Design the body that turns on a robot's base and carries its lower arm. Origin: vertical turning axis, at the base's mounting face; x forward, z up.

- Base gearbox: face z = 255, spigot 330, sixteen M12 on a 358 circle. On the axis, a 184 mm gear at z = 325 to 345, a bearing 120 outside at 352 to 365, and a fixed 80 mm tube up to 396, sealed against grease.
- Turning motor: upright at y = -120, face z = 402, pinion 64 across.
- Shoulder axis: along y at x = 320, z = 450. Gearbox face y = 50, spigot 276, 24 M12 on a 304 circle. Motor face y = 0, body towards -y. The 50 mm gear on its shaft is sealed against grease.
- Both motors: 174 across, pilot 114.3, four M12 on a 200 circle.
- The arm swings -90 to 155° from upright. Its stop block, 68 wide over its rubber pads, is centred on radius 216, 25° ahead of the arm. It begins at y = 40, and the pads lie at y = 46 to 78. The turning axis has a stop dog, which hangs from z = 255 at x = 248: flange 86 along x by 50, four M12 at 60 by 26. A harness guard stands over the tube, on four M6 at z = 402.

Peaks: 8,500 N m at the shoulder, 6,000 about the vertical. Coolant mist; 1,500 a year.

Two gearboxes at right angles, two motors and a sealed gear room call for one hollow body. At 1,500 a year I sand-cast it in ductile iron with a core package, then bore it from four sides.

A disc 450 across takes the base gearbox. The peak puts 6,000 / (0.179 × 16) = 2.1 kN of shear on each screw, which friction carries. The shoulder ring is 374 across; there it is 8,500 / (0.152 × 24) = 2.3 kN.

The ring stands 320 off the axis, so a cast hood runs from it down to the disc. It ties the two together and shields the shoulder motor. The gear room leaves a radial gap of 15 or more round both gears. The bearing's bore is longer than its ring, so that the ring can float. The shoulder motor's four threads run through into the gearbox's grease, so their screws go in with thread lock, which seals them.

Two ribs carry lugs that meet the arm's stop block 3° past each end of its swing. Most outer edges within reach of a hand are rounded or have 1.5 chamfers. The ribs are chamfered round both faces: chamfered only behind, they would keep sharp free edges at y = 48. Each lug begins 5 deep in its rib, so that no groove crosses its stop face. A radius of 3 breaks the corners that those chamfers miss: the lugs' inner corners beside their stop faces, the rear lug's corner at x = 60, z = 388, and the rear rib's corner at x = 170, z = 310. The lip under the disc's rim has 1.5 chamfers round both its ends.

CAD program (build123d, mm):

```python
"""Turret."""

import math
from collections import namedtuple
from functools import cache
from build123d import *

SHOULDER_X, SHOULDER_Z = 320, 450
RANGE = {"J1": (-180, 180), "J2": (-90, 155), "J3": (-88, 125), "J4": (-360, 360), "J5": (-125, 125), "J6": (-360, 360)}
LEAD = 0.8
EDGE_BREAK = 0.5
DRAFT, DRILL_POINT = 2, 140
PITCH = {4: 0.7, 5: 0.8, 6: 1, 8: 1.25, 10: 1.5, 12: 1.75, 16: 2, 20: 2.5}
BEARING = {"6001": (12, 28, 8), "6902": (15, 28, 7), "6805": (25, 37, 7), "6808": (40, 52, 7), "6206": (30, 62, 16), "6010": (50, 80, 16), "6819": (95, 120, 13)}
SEAL = {45: (62, 8), 50: (72, 8), 80: (100, 10)}  # DIN 3760 by shaft: outside, width
GROOVE_H = 2
NIPPLE_D, NIPPLE_PITCH, PLUG_L = 10, 1, 8  # DIN 71412 A and DIN 906
MARK_L = 30
MARK_W = 10
TUBE_D = 80
DISC_Z, DISC_R, DISC_T, RIM_HOLE_R = 255, 225, 25, 208
LIP_W, LIP_H, LIP_ANGLES = 20, 16, (-32, -10)  # the disc's rim is deeper under the hood
REAR_PAD_R, REAR_PAD_Z, REAR_PAD_ANGLE = 191, 288, 188
J1_MOTOR_Y, J1_MOTOR_Z, MOTOR_PAD = -120, 402, 180
J1_SEAT_R = 196
J1_SEAT_H = 2
J1_BEARING_Z = 352
RING_R, RING_Y, J2_SEAT = 187, 30, 50
TURRET_EDGE = 1.5  # chamfer that is cast on the edges that a hand meets
HOOD = [(SHOULDER_X, SHOULDER_Z, 160, 134), (150, 360, 62, 56), (240, 312, 54, 40)]  # x, z, radius at the root and at the far end
HOOD_ROOM = [(SHOULDER_X, SHOULDER_Z, 126), (172, 380, 42), (245, 335, 35)]
HOOD_RIM = Plane((315, -52, 578), z_dir=(-0.17, 1, -0.22))
RING_BOSS_R, RING_BOSSES = 166, (124, 79, 34, -11, -56)
SIDE_PAD_X, SIDE_PAD_Y, SIDE_PAD_Z = 89, -182, 306
FRONT_PAD, CHIN_PAD = (442, -66, 462), (268, -131, 298)
DOG_X = 248
DOG_FLANGE_L = 86
DOG_FLANGE_W = 50
J2_BLOCK_ANGLE = 25
J2_BLOCK_W = 60
PAD_T = 4
OVERTRAVEL = 3  # degrees from the end of a range to its stop
Motor = namedtuple("Motor", "across length flange circle screw pilot shaft shoulder tip key key_l end_screw rotor stack brake socket seams")
LARGE = Motor(174, 204, 18, 200, 12, 114.3, 32, 10, 78, 10, 50, 12, 104, (30, 126), (142, 186), 176, (52, 156))
PILOT_H = 3.5
PILOT_SEAT = PILOT_H + GROOVE_H  # an O-ring lies under each pilot
Reducer = namedtuple("Reducer", "ratio rated kg carrier length bore sun planets body flange spigot levels case_bolts carrier_bolts")
REDUCER = {  # levels: where case, flange and spigot begin, and the case's end; bolts: size, radius, number
    "J1": Reducer(47, 2400, 58, 300, 97, 102, 100, 14, 390, 390, 330, (7, 53, 80, 99), (12, 179, 16), (16, 122, 12)),
    "J2": Reducer(171, 4900, 57, 230, 112, 52, 50, 14, 276, 328, 276, (8, 72, 100, 116), (12, 152, 24), (16, 90, 15)),
    "J3": Reducer(150, 1600, 24, 180, 104, 52, 50, 12, 214, 260, 214, (8, 61, 85, 103), (10, 119, 16), (12, 72, 15)),
    "J4": Reducer(51, 490, 7.5, 124, 60, 46, 44, 8, 144, 176, 144, (6, 22, 44, 58), (8, 80.5, 16), (8, 53, 18)),
    "J5": Reducer(36, 410, 5.5, 110, 46, 26, 24, 7, 132, 168, 132, (3, 30, 44, 46), (8, 75, 20), (6, 45, 12)),
    "J6": Reducer(33, 245, 4.5, 116, 38, 22, 20, 5, 126, 152, 126, (2, 18, 42, 49), (6, 69.5, 12), (6, 48, 12)),
}
CASE_BOLT_ANGLES = {"J5": (*range(24, 109, 12), 151, 163), "J6": range(30, 151, 24)}
Drilling = namedtuple("Drilling", "face at d depth thread tap pitch seat ream sink", defaults=(0, 0, 0, None, False, 0))
Boring = namedtuple("Boring", "face at d depth fit", defaults=(True,))
WAYS = {"+X": (1, 0, 0), "-X": (-1, 0, 0), "+Y": (0, 1, 0), "-Y": (0, -1, 0), "+Z": (0, 0, 1), "-Z": (0, 0, -1)}


def side(way, x=0, y=0, z=0):
    """The plane through a point that looks the given way."""
    return Plane((x, y, z), x_dir=(0, 1, 0) if way[1] == "X" else (1, 0, 0), z_dir=WAYS[way])


def polar(r, angle, centre=(0, 0)):
    return centre[0] + r * math.cos(math.radians(angle)), centre[1] + r * math.sin(math.radians(angle))


def circle_of(r, count, start=None):
    return [polar(r, (180 / count if start is None else start) + 360 * k / count) for k in range(count)]


def corners(x, y):
    return [(x, y), (-x, y), (-x, -y), (x, -y)]


def tapped(face, at, size, deep, through=False):
    """Tapped holes; deep is the thread's length, or the wall's if they go through."""
    pitch = PITCH[size]
    tap = deep + 2.5 * pitch * through
    return Drilling(face, at, round(size - pitch + 0.01, 1), tap + (0 if through else 2.5 * pitch), size, tap, pitch)


def countersunk(holes):
    """Holes that stay open to the hand have their mouths broken."""
    return holes._replace(sink=(holes.thread or round(holes.d)) + 2 * EDGE_BREAK)


def far_mouths(holes, wall):
    """The same where they come out behind a wall of this thickness."""
    face = Plane(holes.face.offset(-wall).origin, holes.face.x_dir, -holes.face.z_dir)
    return Drilling(face, [(x, -y) for x, y in holes.at], holes.d, 2, sink=countersunk(holes).sink)


def grease_way(face, depth):
    return Drilling(face, [(0, 0)], NIPPLE_D - NIPPLE_PITCH, depth, NIPPLE_D, PLUG_L + 2, NIPPLE_PITCH)


def turned(outline, plane=Plane.XY):
    """A body of revolution about the plane's normal, from corners (radius, height) or (radius, height, fillet)."""
    with BuildPart() as part:
        revolve(Plane(plane.origin, plane.x_dir, -plane.y_dir) * rounded(outline), Axis(plane.origin, plane.z_dir))
    return part.part


def rounded(outline):
    """A polygon from corners (x, y) or (x, y, fillet)."""
    points = [p[:2] for k, p in enumerate(outline) if p[:2] != outline[k - 1][:2]]
    turn = sum(a[0] * b[1] - a[1] * b[0] for a, b in zip(points, points[1:] + points[:1]))
    with BuildSketch() as sketch:
        Polygon(*(points if turn > 0 else points[::-1]), align=None)
        for x, y, radius in (p for p in outline if len(p) == 3):
            fillet(sketch.vertices().sort_by_distance((x, y, 0))[0], radius)
    return sketch.sketch


def belted(circles):
    """The outline that a band takes round circles (x, y, radius), listed counter-clockwise."""
    runs = []
    for a, b in zip(circles, circles[1:] + circles[:1]):
        angle = math.degrees(math.atan2(b[1] - a[1], b[0] - a[0]) - math.acos((a[2] - b[2]) / math.dist(a[:2], b[:2])))
        runs.append((polar(a[2], angle, a), polar(b[2], angle, b), angle))
    with BuildSketch() as sketch:
        with BuildLine():
            for k, (start, end, angle) in enumerate(runs):
                before = runs[k - 1]
                ThreePointArc(before[1], polar(circles[k][2], before[2] + (angle - before[2]) % 360 / 2, circles[k]), start)
                Line(start, end)
        make_face()
    return sketch.sketch


def boss(face, d, height, draft=6):
    """A round cast boss whose top lies on the face."""
    return turned([(0, 0), (d / 2, 0, 2), (d / 2 + height * math.tan(math.radians(draft)), -height), (0, -height)], face)


def pad(face, length, width, height, corner=6, draft=DRAFT, edge=2):
    """An oblong cast pad whose top lies on the face."""
    with BuildPart() as part:
        for depth in (0, height):
            grow = depth * math.tan(math.radians(draft))
            with BuildSketch(face.offset(-depth)):
                RectangleRounded(length + 2 * grow, width + 2 * grow, corner + grow)
        loft(ruled=True)
        if edge:
            fillet(part.faces().sort_by(Axis(face.origin, face.z_dir))[-1].edges(), edge)
    return part.part


def mark_pad(face, height):
    return pad(face, MARK_L + 6, MARK_W + 6, height, corner=3, edge=1)


def shifted(face, x, y, turn=0):
    return Plane(face.location * Pos(x, y) * Rot(0, 0, turn))


def cutters(cuts):
    """What the listed bores and holes take away."""
    bodies = []
    for cut in cuts:
        r = cut.d / 2
        if isinstance(cut, Boring):
            outline = [(0, 0), *([(r + LEAD, 0), (r, -LEAD)] if cut.fit else [(r, 0)]), (r, -cut.depth), (0, -cut.depth)]
        else:
            mouth = [(0, 0), (r, 0)]
            if cut.thread:
                mouth = [(0, 0), (cut.thread / 2, 0), (cut.thread / 2, -cut.tap), (r, -cut.tap)]
            if cut.seat:
                mouth = [(0, 0), (cut.seat[0] / 2, 0), (cut.seat[0] / 2, -cut.seat[1]), (r, -cut.seat[1])]
            if cut.sink:
                mouth[1:2] = [(cut.sink / 2, 0), (mouth[1][0], mouth[1][0] - cut.sink / 2)]
            outline = [*mouth, (r, -cut.depth), (0, -cut.depth - r / math.tan(math.radians(DRILL_POINT / 2)))]
        body = turned(outline)
        bodies += [cut.face.location * Pos(*at) * body for at in cut.at]
    return bodies


def machine(*cuts):
    """Takes bores and holes out of the part that is being built."""
    add(cutters(cuts), mode=Mode.SUBTRACT)


def case_bolts(axis):
    if axis in CASE_BOLT_ANGLES:
        return [polar(REDUCER[axis].case_bolts[1], sign * angle) for sign in (1, -1) for angle in CASE_BOLT_ANGLES[axis][::sign]]
    return circle_of(*REDUCER[axis].case_bolts[1:])


def motor_bolts(motor, centre=(0, 0)):
    return [(centre[0] + x, centre[1] + y) for x, y in circle_of(motor.circle / 2, 4)]


CENTRE = [(0, 0)]


def shoulder(way, y):
    return side(way, SHOULDER_X, y, SHOULDER_Z)


J1_PAD = side("+Z", 0, J1_MOTOR_Y, J1_MOTOR_Z)
GUARD_SCREWS, DOG_SCREWS = [(-62, -8), (-36, 56), (36, 56), (62, -8)], corners(30, 13)
TURRET_MARKS = [side("+Y", 0, DISC_R + 3, DISC_Z + 12), shifted(shoulder("-Y", RING_Y), *polar(RING_R - 11, 90 - J2_BLOCK_ANGLE), -J2_BLOCK_ANGLE)]
RIM_HOLES = tapped(side("+Z", z=DISC_Z + DISC_T), [polar(RIM_HOLE_R, angle) for angle in range(45, 316, 15) if angle not in (240, 300)], 8, DISC_T, through=True)
TURRET = {
    "J1 spigot": Boring(side("-Z", z=DISC_Z), CENTRE, REDUCER["J1"].spigot, 21),
    "J1 bearing": Boring(side("-Z", z=J1_BEARING_Z - 3), CENTRE, BEARING["6819"][1], 17),  # floats; the centre gear stands on the bearing in its reducer
    "tube seal": Boring(side("-Z", z=J1_BEARING_Z + 15), CENTRE, SEAL[80][0], 11),
    "bearing relief": Boring(side("-Z", z=J1_BEARING_Z + 14), CENTRE, 112, 1, False),
    "tube way": Boring(side("+Z", z=J1_MOTOR_Z), CENTRE, TUBE_D + 4, 26, False),
    "J1 pilot": Boring(J1_PAD, CENTRE, LARGE.pilot, PILOT_SEAT),
    "J2 spigot": Boring(shoulder("+Y", J2_SEAT), CENTRE, REDUCER["J2"].spigot, 18),
    "J2 pilot": Boring(shoulder("-Y", 0), CENTRE, LARGE.pilot, PILOT_SEAT),
    "J2 seal": Boring(shoulder("-Y", PILOT_SEAT), CENTRE, SEAL[50][0], 8.5),
    "J1 bolts": tapped(side("-Z", z=DISC_Z), case_bolts("J1"), 12, 21),
    "dog screws": tapped(side("-Z", DOG_X, 0, DISC_Z), DOG_SCREWS, 12, 22),
    "rim holes": countersunk(RIM_HOLES),
    "rim holes, below": far_mouths(RIM_HOLES, DISC_T - J1_SEAT_H),
    "J1 motor": tapped(J1_PAD, motor_bolts(LARGE), 12, 24),
    "guard screws": tapped(side("+Z", z=J1_MOTOR_Z), GUARD_SCREWS, 6, 12),
    "J2 bolts": tapped(shoulder("+Y", J2_SEAT), case_bolts("J2"), 12, 21),
    "J2 motor": tapped(shoulder("-Y", 0), motor_bolts(LARGE), 12, 19, through=True),
    "ring bosses": countersunk(tapped(shoulder("-Y", 18), [polar(RING_BOSS_R + 4, angle) for angle in RING_BOSSES], 10, J2_SEAT - 18, through=True)),
    "side pads": countersunk(tapped(side("-Y", 0, SIDE_PAD_Y, SIDE_PAD_Z), [(sign * SIDE_PAD_X + k, 0) for sign in (-1, 1) for k in (-17, 17)], 8, 12)),
    "front pad": countersunk(tapped(side("-Y", *FRONT_PAD), [(4, -30), (4, 30)], 8, 12)),
    "chin pad": countersunk(tapped(side("-Y", *CHIN_PAD), [(-28, 0), (28, 0)], 8, 12)),
    "rear pad": tapped(shifted(side("+Z", z=REAR_PAD_Z), *polar(REAR_PAD_R, REAR_PAD_ANGLE), REAR_PAD_ANGLE), [(0, -15), (0, 15)], 6, 14),
    "grease": grease_way(side("-Y", 0, -190, 314), 62),
    "J1 outlet": grease_way(side("+Z", -100, 0, 370), 24),
    "J2 outlet": grease_way(shifted(shoulder("-Y", 0), 0, 102), 22),
}


def j2_stop(sign, r):
    """A point of the face that the lower arm's stop pad meets behind (-1) or in front (1)."""
    angle = 90 - J2_BLOCK_ANGLE - RANGE["J2"][sign > 0] - sign * OVERTRAVEL
    return polar(J2_BLOCK_W / 2 + PAD_T, angle - sign * 90, polar(r, angle, (SHOULDER_X, SHOULDER_Z)))


def lip_section(angle, inset=0):
    """The section of the lip under the disc's rim at an angle, drawn in by inset."""
    inner, outer, foot = DISC_R - LIP_W + inset, DISC_R - inset, DISC_Z - LIP_H + inset
    return Rot(0, 0, angle) * (Plane.XZ * rounded([(inner, DISC_Z + 4), (inner + 1, foot, 4 - inset), (outer - 1, foot, 4 - inset), (outer - 0.5, DISC_Z + 4)]))


@cache
def turret_skin():
    top = DISC_Z + DISC_T
    with BuildPart() as motor_pad:
        add(pad(J1_PAD, MOTOR_PAD, MOTOR_PAD, 20, corner=18, edge=0))
        chamfer(motor_pad.faces().filter_by(Plane.XY).edges(), TURRET_EDGE)
    with BuildPart() as hood:  # shields the J2 motor and ties the shoulder ring to the disc
        loft([Plane.XZ.offset(-RING_Y - 2) * belted([c[:3] for c in HOOD]), Plane.XZ.offset(165) * belted([(x, z, r) for x, z, _, r in HOOD])], ruled=True)
        split(bisect_by=HOOD_RIM)
        fillet(hood.faces().filter_by(HOOD_RIM).edges() + hood.faces().sort_by(Axis.Y)[-1].edges(), 6)
    with BuildPart() as part:
        add(turned([(0, DISC_Z), (J1_SEAT_R, DISC_Z), (J1_SEAT_R + J1_SEAT_H, DISC_Z + J1_SEAT_H), (DISC_R - TURRET_EDGE, DISC_Z + J1_SEAT_H), (DISC_R, DISC_Z + J1_SEAT_H + TURRET_EDGE), (DISC_R - 1, top, 4),
                    (192, top, 10), (166, 308, 30), (120, 358, 25), (80, 364, 10), (78, J1_MOTOR_Z - TURRET_EDGE), (78 - TURRET_EDGE, J1_MOTOR_Z), (0, J1_MOTOR_Z)]))
        add(turned([(0, -126), (76, -126), (66, -100, 30), (62, -30, 14), (78, -16), (0, -16)], shifted(J1_PAD, 0, 0, 90)))
        fillet(part.edges(Select.NEW), 5)
        add(motor_pad.part)
        add(hood.part)
        add(turned([(0, 10), (150, 10), (164, RING_Y, 8), (RING_R, RING_Y, 5), (RING_R, J2_SEAT - TURRET_EDGE), (RING_R - TURRET_EDGE, J2_SEAT), (0, J2_SEAT)], shoulder("+Y", 0)))
        # A rib behind the ring and one under it carry the lugs that the lower arm's stop block meets.
        rear, front = [(*j2_stop(-1, 238), 6), (84, 392, 6), (60, 388, 3), (60, 310)], [(204, 256), (230, 214, 10), (*j2_stop(1, 238), 3)]
        for rib, head in ((rear + [(170, 310, 3), j2_stop(-1, 150)], rear + [(140, 310), (116, 440, 60), (*j2_stop(-1, 200), 3)]),
                          (front + [j2_stop(1, 172), (204, 320)], front + [(*j2_stop(1, 200), 3), (240, 264, 60), (216, 277), (204, 277)])):
            for outline, start, end in ((rib, 28, 48), (head, 43, 68)):  # a lug begins inside its rib, so that their chamfers leave no groove
                with BuildPart(mode=Mode.PRIVATE) as layer:
                    extrude(Plane.XZ.offset(-start) * rounded(outline), start - end)
                    chamfer(layer.faces().filter_by(Plane.XZ).edges(), TURRET_EDGE)
                add(layer.part)
        add([pad(shifted(shoulder("-Y", 18), *polar(RING_BOSS_R, angle), angle), 34, 30, 16, corner=5, draft=6) for angle in RING_BOSSES])
        add([pad(side("-Y", sign * SIDE_PAD_X, SIDE_PAD_Y, SIDE_PAD_Z - 8), 60, 44, 95, draft=0) for sign in (-1, 1)])
        add(pad(shifted(TURRET["grease"].face, 0, -10), 34, 56, 40, corner=10))
        fillet(part.edges(Select.NEW), 4)
        add(boss(TURRET["J1 outlet"].face, 22, 16))
        add(pad(TURRET["rear pad"].face, 18, 48, 12))
        bevel = math.degrees(TURRET_EDGE / DISC_R)  # the angle that the chamfer takes at each end of the lip
        first, last = LIP_ANGLES[0] + bevel, LIP_ANGLES[1] - bevel
        with BuildPart(mode=Mode.PRIVATE) as lip:
            revolve(lip_section(first), Axis.Z, last - first)
            for angle, tip in zip((first, last), LIP_ANGLES):
                loft([lip_section(angle), lip_section(tip, TURRET_EDGE)], ruled=True)
        add(lip.part)
        add(pad(side("-Y", *FRONT_PAD), 34, 92, 24, corner=10))
        add(pad(side("-Y", *CHIN_PAD), 92, 32, 30, corner=10))
        add(pad(TURRET["dog screws"].face, DOG_FLANGE_L, DOG_FLANGE_W, 4, edge=0))
        add(pad(side("-Z", DOG_X, 3, DISC_Z + 1), DOG_FLANGE_L + 4, DOG_FLANGE_W + 10, 36, corner=8, edge=TURRET_EDGE))
        add(mark_pad(TURRET_MARKS[0], 10))
    return part.part


def hood_mouth(grow):
    """The hood's opening, grown by so much, where the chamfer of its lip has that size."""
    level = HOOD_RIM.offset(TURRET_EDGE - grow)
    with BuildPart() as part:
        extrude(Plane.XZ * belted([(x, z, r + grow) for x, z, r in HOOD_ROOM]), 170)
        split(bisect_by=level)
    return part.faces().filter_by(level)[0]


@cache
def turret_room():
    with BuildPart() as lip:  # its chamfer stops short of the two pads
        loft([hood_mouth(-TURRET_EDGE), hood_mouth(2 * TURRET_EDGE)], ruled=True)
        add([pad(side("-Y", *at).offset(10), *size, 50, corner=12, draft=0, edge=0) for at, size in ((FRONT_PAD, (40, 98)), (CHIN_PAD, (98, 38)))], mode=Mode.SUBTRACT)
    with BuildPart() as hood:
        extrude(Plane.XZ.offset(-4) * belted(HOOD_ROOM), 170)
        fillet(hood.faces().sort_by(Axis.Y)[-1].edges(), 3)
        add(lip.part)
        add(turned([(0, 0), (115, 0), (121, -6), (0, -6)], shoulder("-Y", 0)), mode=Mode.SUBTRACT)
        add(pad(side("-Y", *FRONT_PAD), 34, 92, 24, corner=10, draft=-DRAFT, edge=0), mode=Mode.SUBTRACT)
        add(pad(side("-Y", *CHIN_PAD).offset(1), 92, 32, 31, corner=10, draft=-DRAFT, edge=0), mode=Mode.SUBTRACT)
    with BuildPart() as part:
        add(turned([(0, DISC_Z - 10), (157, DISC_Z - 10), (156, 296, 10), (108, J1_BEARING_Z - 3, 10), (38, J1_BEARING_Z - 3), (38, J1_MOTOR_Z + 10), (0, J1_MOTOR_Z + 10)]))
        add(turned([(0, 10), (47, 10), (47, -108, 10), (0, -108)], shifted(J1_PAD, 0, 0, 90)))
        add(hood.part)
        add(turned([(0, -10), (29, -10), (29, 19), (122, 19, 5), (124, J2_SEAT + 10), (0, J2_SEAT + 10)], shoulder("+Y", 0)))
    return part.part


with BuildPart() as part:
    add(turret_skin())
    add(turret_room(), mode=Mode.SUBTRACT)
    machine(*TURRET.values())

result = part.part
```
